Four of these per robot, 400 a year, join a thin ABS cover to the flat deck inside it. An M5 screw comes up through a 7 mm hole in the deck and ends 6 mm above the deck's top face. Taking the screw's axis at that face as datum, the cover's inner wall stands 32.9 mm outboard and leans inward by 9.6 degrees as it rises. The cover comes off for repairs, so the thread must last, and someone may pull up on it with 100 N at one block.

The block has to fill the wedge between a level deck and a leaning wall. At 400 small pieces a year a mould isn't worth its price, so it is printed standing on its seat. ABS bonds well to a cover of the same plastic.

The outer face follows the wall's 9.6 degrees with 0.1 mm left for glue. It is 30 mm long and 28 mm high, about 850 mm². A pull of 100 N at the screw, 33 mm away, gives 3,300 / 4,030 = 0.8 MPa at the edge of the bond. The top slopes from 28 mm at the wall to 14 mm at the inner end, which saves material where the moment is small. The seat runs 12 mm past the screw. A hole 10 mm deep takes a brass M5 insert 8 mm long, since printed threads would wear. It is 6.4 mm across, to suit the usual M5 insert; a 6 mm hole would be 0.4 mm too tight and could split the print. Where the insert's maker gives a figure of his own, that one holds.

CAD program (CadQuery, mm):

```python
"""Shell block. A screw block that is bonded to the upper shell's flank; the origin lies on its insert."""

import math
import cadquery as cq

SIDES = (1, -1)  # left, right
PLATE = 4.76
WALL = 2.7  # what a sheet of about 4 thins to over the form
SHELL_Z, SHELL_PLAN = 157, (294, 452, 270, 158, -322, 130)
SHOULDER_Z, SHOULDER_PLAN = 252, (278, 430, 256, 158, -306, 116)
BAND_TOP = 190


def paired(points):
    """Points on the left, each followed by its twin on the right."""
    return [(x, side * y) for x, y in points for side in SIDES]


DECK_TOP = BAND_TOP + PLATE
BLOCKS, BLOCK_L, BLOCK_IN, BLOCK_H = paired([(112, 252), (-112, 252)]), 30, 12, 28


def between(a, b, share):
    return tuple(p + (q - p) * share for p, q in zip(a, b))


def wall_row(z):
    """Height and plan of the upper shell's leaning wall."""
    return between((SHELL_Z, *SHELL_PLAN), (SHOULDER_Z, *SHOULDER_PLAN), (z - SHELL_Z) / (SHOULDER_Z - SHELL_Z))


WALL_LEAN = math.atan2(SHELL_PLAN[0] - SHOULDER_PLAN[0], SHOULDER_Z - SHELL_Z)


def flank(z):
    return wall_row(DECK_TOP + z)[1] - WALL / math.cos(WALL_LEAN) - 0.1 - BLOCKS[0][1]


block = (
    cq.Workplane("YZ")
    .polyline([(-BLOCK_IN, 0), (flank(0), 0), (flank(BLOCK_H), BLOCK_H), (flank(BLOCK_H) - 8, BLOCK_H), (-BLOCK_IN, 14)])
    .close()
    .extrude(BLOCK_L / 2, both=True)
    .cut(cq.Workplane("XY").circle(3.2).extrude(10))  # for the usual M5 insert
)

result = block
```
